Two spur gears turn in a greased pocket on the outside of a robot's wrist. The pocket needs a lid that keeps the grease in and cutting fluid out, and that survives a brush against a workpiece.

Datum: the first gear's axis; the second lies 120 mm along x.

- The pocket is a slot with round ends of 66 mm radius about the two axes. The flat land round it reaches out to 84 mm.
- Ten M6 tapped holes: on a 75 mm radius about the first axis at 110°, 155°, 205° and 250°, about the second at ±25° and ±70°, and two at x = 60, y = ±75 mm.
- A rubber gasket, 1.5 mm thick, covers the land and is squeezed to 1.2 mm.
- The shafts end 3 mm below the land.
- 300 a year; the lid is opened for service.

Nothing inside reaches above the land, so the lid can be a flat plate. It follows the land's own outline, 288 × 168 mm with 84 mm round ends. No edge stands out to catch a casting, and the gasket is covered to its rim.

The screws stand up to 86 mm apart, and between them the plate alone presses the gasket. At 4 mm it is 2.4 times as stiff as at 3 mm. It also has to take a brush against a workpiece, so it is S355 rather than softer sheet.

The ten holes are 6.6 mm for M6 screws and leave 5.7 mm of plate to the edge. Laser cutting makes outline and holes together without a tool, which suits 300 a year. The plate is painted afterwards.

The model, in build123d:

```python
"""Cheek cover."""

import math
from collections import namedtuple
from build123d import *

THREADS = {3: (0.5, 2.5, 3.4, 5.5, 2.5), 4: (0.7, 3.3, 4.5, 7, 3), 5: (0.8, 4.2, 5.5, 8.5, 4), 6: (1, 5, 6.6, 10, 5), 8: (1.25, 6.8, 9, 13, 6),
           10: (1.5, 8.5, 11, 16, 8), 12: (1.75, 10.2, 13.5, 18, 10), 16: (2, 14, 17.5, 24, 14), 20: (2.5, 17.5, 22, 30, 17)}
Gear = namedtuple("Gear", "module teeth start end")


def polar(r, angle, centre=(0, 0)):
    return centre[0] + r * math.cos(math.radians(angle)), centre[1] + r * math.sin(math.radians(angle))


def box_corners(u0, u1, v0, v1, r=0):
    return [(u0, v0, r), (u1, v0, r), (u1, v1, r), (u0, v1, r)]


CHEEK_R = 84
TRANSFER_GEAR = Gear(2, 60, 132, 152)
TRANSFER_X = TRANSFER_GEAR.module * TRANSFER_GEAR.teeth
CHEEK_SCREWS = [polar(75, a, (TRANSFER_X * (abs(a) < 90), 0)) for a in (-70, -25, 25, 70, 110, 155, 205, 250)] + [(TRANSFER_X / 2, side * 75) for side in (1, -1)]


def outline(corners, place=lambda u, v: (u, v, 0)):
    """A closed wire through corners (u, v[, radius])."""
    ends, edges = [], []
    for before, here, after in zip([corners[-1], *corners[:-1]], corners, [*corners[1:], corners[0]]):
        p, r = Vector(place(*here[:2])), here[2] if len(here) > 2 else 0
        a, b = ((Vector(place(*q[:2])) - p).normalized() for q in (before, after))
        half = math.radians(a.get_angle(b)) / 2
        ends.append((p + a * (r / math.tan(half)), p + (a + b).normalized() * (r / math.sin(half) - r), p + b * (r / math.tan(half))) if r else (p, None, p))
    for (start, middle, end), after in zip(ends, [*ends[1:], ends[0]]):
        edges += [Edge.make_three_point_arc(start, middle, end)] if middle else []
        edges += [Edge.make_line(end, after[0])] if (end - after[0]).length > 1e-6 else []
    return Wire(edges)


def face_of(corners):
    face = Face(outline(corners))
    return face if face.normal_at().Z > 0 else -face


def cheek_corners(r):
    return box_corners(-r, TRANSFER_X + r, -r, r, r)


Sheet = namedtuple("Sheet", "t corners holes bends windows taps", defaults=((), (), ()))  # holes: (x, y, d); bends: (y, angle); taps: (x, y, thread[, fine pitch])
K_FACTOR = 0.38


def allowance(t, angle):
    return math.radians(abs(angle)) * t * (1 + K_FACTOR)


def flat_face(sheet):
    rounds = [Wire.make_circle(d / 2, Plane((x, y, 0))) for x, y, d, *_ in (*sheet.holes, *sheet.taps)]
    return Face(face_of(sheet.corners).outer_wire(), rounds + [outline(w) for w in sheet.windows])


def screw_holes(points, screw):
    return [(x, y, THREADS[screw][2]) for x, y in points]


CHEEK_COVER_SHEET = Sheet(4, cheek_corners(CHEEK_R), screw_holes(CHEEK_SCREWS, 6))
sheet = CHEEK_COVER_SHEET

flat, t = flat_face(sheet), sheet.t
strip = lambda a, b: (flat & face_of(box_corners(-2000, 2000, min(a, b), max(a, b)))).faces()
sides = [sorted((b for b in sheet.bends if b[0] * side > 0), key=lambda b: abs(b[0])) for side in (-1, 1)]
first = [side * (abs(bends[0][0]) - allowance(t, bends[0][1]) / 2 if bends else 2000) for side, bends in zip((-1, 1), sides)]
with BuildPart() as part:
    extrude(strip(*first), t, dir=(0, 0, 1))
    for side, bends in zip((-1, 1), sides):
        place = Location()
        for (y, angle), after in zip(bends, [*bends[1:], (side * 2000, 0)]):
            half = allowance(t, angle) / 2
            start, box = y - side * half, strip(y - half, y + half)[0].bounding_box()
            hinge = Pos(0, start, 2 * t if angle > 0 else -t)
            edge = Face(outline(box_corners(box.min.X, box.max.X, 0, t), lambda u, v: (u, start, v)))
            add(place * Solid.revolve(edge, abs(angle), Axis(hinge.position, (side * angle, 0, 0))))
            place = place * hinge * Rot(side * angle, 0, 0) * hinge.inverse() * Pos(0, -2 * side * half, 0)
            add([place * Solid.extrude(f, (0, 0, t)) for f in strip(y + side * half, after[0] - side * allowance(t, after[1]) / 2)])

result = part.part
```
